- Closes the belt room at the back of a robot's elbow housing. It comes off to change the belt.
- Coordinates (y, z) in mm: y along the elbow axis from the forearm's centre line, z up from the elbow axis. The housing's flange is an L with corners (-94, 79), (196, 79), (196, 208), (94, 208), (94, 304), (-94, 304), rounded by 22; the flange is 16 wide.
- M5 threads at (-85, 150), (-85, 255), (-62, 295), (62, 295), (85, 232), (140, 199), (187, 150), (140, 88), (40, 88), (-50, 88).
- Nothing inside stands proud of the flange.
- The room holds purge air, up to 0.3 bar if its outlet is blocked, and must stay tight.
- It rides on the moving arm, so mass counts. Paint mist and rinsing water outside.
- 60 a year.

As nothing stands proud, the cover can be a flat plate, laser-cut and painted. Aluminium 5052-H32 keeps it to about 0.45 kg, a third of steel, and stands the wet.

Air pressure sets the thickness. Over the widest open span, taken as 190 mm, 0.3 bar on 3 mm sheet gives 0.4 x 0.03 x (190 / 3)² = 48 MPa, against a yield of about 195. At 2 mm it would be 108 MPa, and the plate would bulge more between screws and work the joint open.

The outline follows the flange, so the whole 16 mm width is bedded in liquid gasket and no edge overhangs to catch hoses. The pressure pushes with at most 1.7 kN, on average 170 N for each of the ten screws. Their holes are plain 5.5 mm clearance.

The model, in build123d:

```python
"""Rear cover."""

import math
from bisect import bisect
from itertools import accumulate
from typing import NamedTuple
from build123d import *

DRAFT = 1.5
PITCH = {3: 0.5, 4: 0.7, 5: 0.8, 6: 1, 8: 1.25, 10: 1.5, 12: 1.75, 16: 2, 20: 2.5}
TAP_DRILL = {3: 2.5, 4: 3.3, 5: 4.2, 6: 5, 8: 6.8, 10: 8.5, 12: 10.2, 16: 14, 20: 17.5}
CLEAR = {3: 3.4, 4: 4.5, 5: 5.5, 6: 6.6, 8: 9, 10: 11, 12: 13.5, 16: 17.5, 20: 22}
ADD = Mode.ADD
CUT = Mode.SUBTRACT


def point(way, level, at=(0, 0)):
    across = list(at)
    across.insert("XYZ".index(way[-1]), level)
    return Vector(*across)


def sign(way):
    return -1 if way[0] == "-" else 1


def facing(way, level, at=(0, 0)):
    return Plane(point(way, level, at), x_dir=point(way, 0, (1, 0)), z_dir=point(way, sign(way)))


def inset(outline, by):
    """An anticlockwise outline, drawn in all round."""
    out = []
    for a, b, c in zip(outline[-1:] + outline, outline, outline[1:] + outline[:1]):
        m, n = (Vector(p[1] - q[1], q[0] - p[0]).normalized() for p, q in ((a, b), (b, c)))
        shift = (m + n) * (by / (1 + m.dot(n)))
        out.append((b[0] + shift.X, b[1] + shift.Y))
    return out


def figure(plane, spots, r=0):
    """A sketch through spots in the plane's own coordinates; a spot's third number is its corner radius."""
    with BuildSketch(plane) as sketch:
        with BuildLine():
            Polyline([spot[:2] for spot in spots], close=True)
        make_face()
        for spot in spots:
            if radius := spot[2] if len(spot) > 2 else r:
                fillet(sketch.vertices().sort_by_distance((*spot[:2], 0))[0], radius)
    return sketch.sketch


def outline_at(way, level, outline, r=0):
    plane = facing(way, level)
    return figure(plane, [(*tuple(plane.to_local_coords(point(way, level, spot[:2])))[:2], *spot[2:]) for spot in outline], r)


def slab(axis, start, end, outline, r=0, draft=0, mode=ADD):
    """Extrudes an outline from start to end; with draft it narrows toward end."""
    if draft:
        slim = inset([spot[:2] for spot in outline], abs(end - start) * math.tan(math.radians(draft)))
        far = [(*new, *old[2:]) for new, old in zip(slim, outline)]
        return loft([outline_at(axis, start, outline, r), outline_at(axis, end, far, r)], ruled=True, mode=mode)
    return extrude(outline_at(axis, start, outline, r), end - start, dir=point(axis, 1), mode=mode)


def plug(way, level, at, section):
    """The room that a round cut takes; section is (radius, depth below level)."""
    plane = facing(way, level, at)
    wire = Wire.make_polygon([plane.from_local_coords((r, 0, -depth)) for r, depth in [(0, section[0][1]), *section, (0, section[-1][1])]])
    return Solid.revolve(Face(wire), 360, Axis(plane.origin, plane.z_dir))


class Holes(NamedTuple):
    """kind: drill, sink (a counterbore), ream, or tap (d and depth are the thread's)."""
    way: str
    level: float
    spots: list
    d: float
    depth: float
    kind: str = "drill"
    fine: float = 0  # a fine thread's pitch
    passage: float = 0  # how far the tap drill goes on, if it opens a way

    def drilled(self):
        if self.kind == "tap":
            return self.d - self.fine if self.fine else TAP_DRILL[self.d], self.passage or self.depth + 3 * (self.fine or PITCH[self.d])
        return self.d - 0.2 * (self.kind == "ream"), self.depth

    def room(self):
        core, deep = self.drilled()
        section = [(self.d / 2, 0), (self.d / 2, self.depth)] + [(core / 2, self.depth), (core / 2, deep)] * (deep > self.depth)
        return [plug(self.way, self.level, spot, section) for spot in self.spots]


def clear(way, level, spots, size, depth):
    return Holes(way, level, spots, CLEAR[size], depth)


def machine(*cuts):
    add([room for cut in cuts for room in cut.room()], mode=CUT)


def section(z, y0, y1, half, n):
    """A link's outline across Z: y0 to y1 wide, half each way along X, as full as n (2 an ellipse, 6 nearly square), drafted from x = 0."""
    y, wide, edges = (y0 + y1) / 2, (y1 - y0) / 2, []
    for high in (half, -half):
        lean = math.tan(math.radians(DRAFT)) * half
        turns = [k * math.pi / 400 for k in range(401)]
        rise = [abs(math.sin(t)) ** (2 / n) if 0 < k < 400 else 0 for k, t in enumerate(turns)]
        fine = [Vector(high * r, y + (wide - lean * r) * math.copysign(abs(math.cos(t)) ** (2 / n), math.cos(t)), z) for t, r in zip(turns, rise)]
        run = [0, *accumulate((b - a).length for a, b in zip(fine, fine[1:]))]
        spots = [(bisect(run, s := run[-1] * k / 16) - 1, s) for k in range(1, 16)]
        points = [fine[0], *(fine[i] + (fine[i + 1] - fine[i]) * ((s - run[i]) / (run[i + 1] - run[i])) for i, s in spots), fine[-1]]
        ways = [Vector(way * high, -lean, 0).normalized() * (run[-1] / 16) for way in (1, -1)]
        edges.append(Edge.make_spline(points, ways, parameters=list(range(17)), scale=False))
    return Wire(edges)


COVER_THICK = 3
GEARBOX = [(-94, 79), (196, 79), (196, 208), (94, 208), (94, 304), (-94, 304)]
REAR_SPOTS = [(-85, 150), (-85, 255), (-62, 295), (62, 295), (85, 232), (140, 199), (187, 150), (140, 88), (40, 88), (-50, 88)]

with BuildPart() as cover:
    slab("X", -COVER_THICK, 0, GEARBOX, r=22)
    machine(clear("-X", -COVER_THICK, REAR_SPOTS, 5, COVER_THICK))

result = cover.part
```
